- Steadies the handle of a centrifuge's plastic lid by bearing on the lid's top. Datum: rotor axis, top of the bowl's shoulder z = 0, front +y.
- The lid's front face stands at y = 147.5 and leans back 3 degrees. Its upper edge is rounded to 9 mm radius. The top is domed: z = 28 on the axis, 26 at y = 105.
- The handle's leg, 96 mm wide, lies on the outside of this part. Four M4 screws at x = ±20 and ±36, z = 10, go through leg, bracket and lid.
- The handle's leg alone stands on the shoulder; this part must not touch it.
- Worst load: the machine is lifted by the handle with 300 N. The latch takes most of it, but 17 N at the hinge, 305 mm behind the lid's front, leaves 5.2 N m that tips the leg's top away from the lid.
- Lifting the unlatched lid takes 4.4 N at the grip, 30 mm in front of the lid's front. This tips the leg's top toward the lid with 0.13 N m.
- Wiped with 70% ethanol.
- 1,000 a year.

Above the screws the lid's edge curves away, so the handle's leg has nothing behind it there. This angle bridges the rounding: one leg is clamped under the screws, and a tongue reaches back over the top. When the unlatched lid is lifted, or pushed against its open stop, the handle tips toward it and the tongue presses on the lid.

It is 1.5 mm DC01, laser cut, with a single bend and powder coated; at 1,000 a year that needs no tool of its own. The bend is 87 degrees, so the leg follows the leaning face while the tongue stays level.

The tongue reaches about 42 mm, to y = 105, where its curved edge meets the dome in the middle. Lifting the lid presses the tip with only 130 / 42 = 3 N. This sheet usually yields near 200 MPa, so the bend bears 200 × (96 × 1.5² / 6) / 40 = 180 N at the tip. That is 180 × 42 / 30 = 252 N at the grip, far over the 4.4 N that lifts the lid. Strength would allow a narrower tongue; it keeps the leg's 96 mm for a plain outline.

When the machine is lifted by the handle, the tongue comes off the lid and doesn't help. The screws then hold the 5.2 N m, while the leg's lower end presses on the lid some 5 mm below them: 5,200 / 5 = 1,040 N, or 260 N a screw. An M4 screw of class 4.8 bears ten times that.

The leg stops 2 mm above the shoulder, so only the handle stands on it.

CAD program (build123d, mm):

```python
"""Lid bracket. The origin is where the outer faces of tongue and leg would meet: y = 147.6, z = 27.5 from the brief's datum. The axes run the same way."""

from math import cos, radians, sqrt, tan
from build123d import *

Y = Vector(0, 1, 0)
Z = Vector(0, 0, 1)
ONWARD = (Align.CENTER, Align.MIN)
SHEET = 1.5
CLEAR = {2: 2.4, 3: 3.4, 4: 4.5, 5: 5.8, 6: 6.6}  # clearance holes, by thread


def pair(x, *rest):
    return [(-x, *rest), (x, *rest)]


SHOULDER_Z = 316
LID_H = 28
LID_DRAFT = 3
CROWN_R = 2800
LID_FLAT = 147.5
LID_SCREW_X = (-36, -20, 20, 36)
LID_SCREW_H = 10


def crown(r):
    """Height of the lid's top over the bowl's shoulder."""
    return LID_H - CROWN_R + sqrt(CROWN_R**2 - r**2)


LEG_W, LEG_GAP, TONGUE_Y, TONGUE_RISE = 96, 2, 105, 11
TONGUE_H = crown(TONGUE_Y) + SHEET


def between_legs(height):
    """The face on which lid bracket and handle meet, at a height over the shoulder."""
    return Pos(0, LID_FLAT + SHEET / cos(radians(LID_DRAFT)) - height * tan(radians(LID_DRAFT)), SHOULDER_Z + height)


def setback(angle, t=SHEET):
    """From a bend's outer corner to where the flat ends."""
    return 2 * t * tan(radians(angle / 2))


def flange(at, way, side, width, length, angle=90, t=SHEET, corner=0):
    """Adds a bend and its leg. The flat ends at `at` on its outer face, runs along `way` and folds toward `side`.
    Gives the plane of the leg's outer face: y onward from the bend, z through the sheet."""
    end = Plane(at, way.cross(side), side)
    leg = Plane(end.location * Pos(Z=2 * t) * Rot(X=angle) * Pos(Z=-2 * t))
    with BuildPart() as fold:
        with BuildSketch(Plane(at, end.x_dir, -way)):
            Rectangle(width, t, align=ONWARD)
        revolve(axis=Axis(end.origin + side * 2 * t, end.x_dir), revolution_arc=angle)
        with BuildSketch(leg) as flat:
            Rectangle(width, length, align=ONWARD)
            if corner:
                fillet(flat.vertices().group_by(Axis.Y)[-1], corner)
        extrude(amount=t)
    add(fold.part)
    return leg


def lid_leg(way, angle, height, gap=0):
    """Adds the leg that is screwed to the lid's front. With no gap it stands on the shoulder and carries the shut lid."""
    length = height / cos(radians(LID_DRAFT)) - SHEET * tan(radians(LID_DRAFT)) - setback(angle)
    leg = flange(way * -setback(angle), way, -Z, LEG_W, length - gap, angle)
    with Locations(leg), Locations([(x, length - LID_SCREW_H) for x in LID_SCREW_X]):
        Hole(CLEAR[4] / 2, 2 * SHEET)


angle, tip = 90 - LID_DRAFT, TONGUE_Y - between_legs(TONGUE_H).position.Y
with BuildPart() as bracket:
    with BuildSketch():
        with BuildLine():
            arc = ThreePointArc((-LEG_W / 2, tip + TONGUE_RISE), (0, tip), (LEG_W / 2, tip + TONGUE_RISE))
            Polyline(arc @ 0, *pair(LEG_W / 2, -setback(angle)), arc @ 1)
        make_face()
    extrude(amount=SHEET, dir=-Z)
    lid_leg(Y, angle, TONGUE_H, LEG_GAP)

result = bracket.part
```
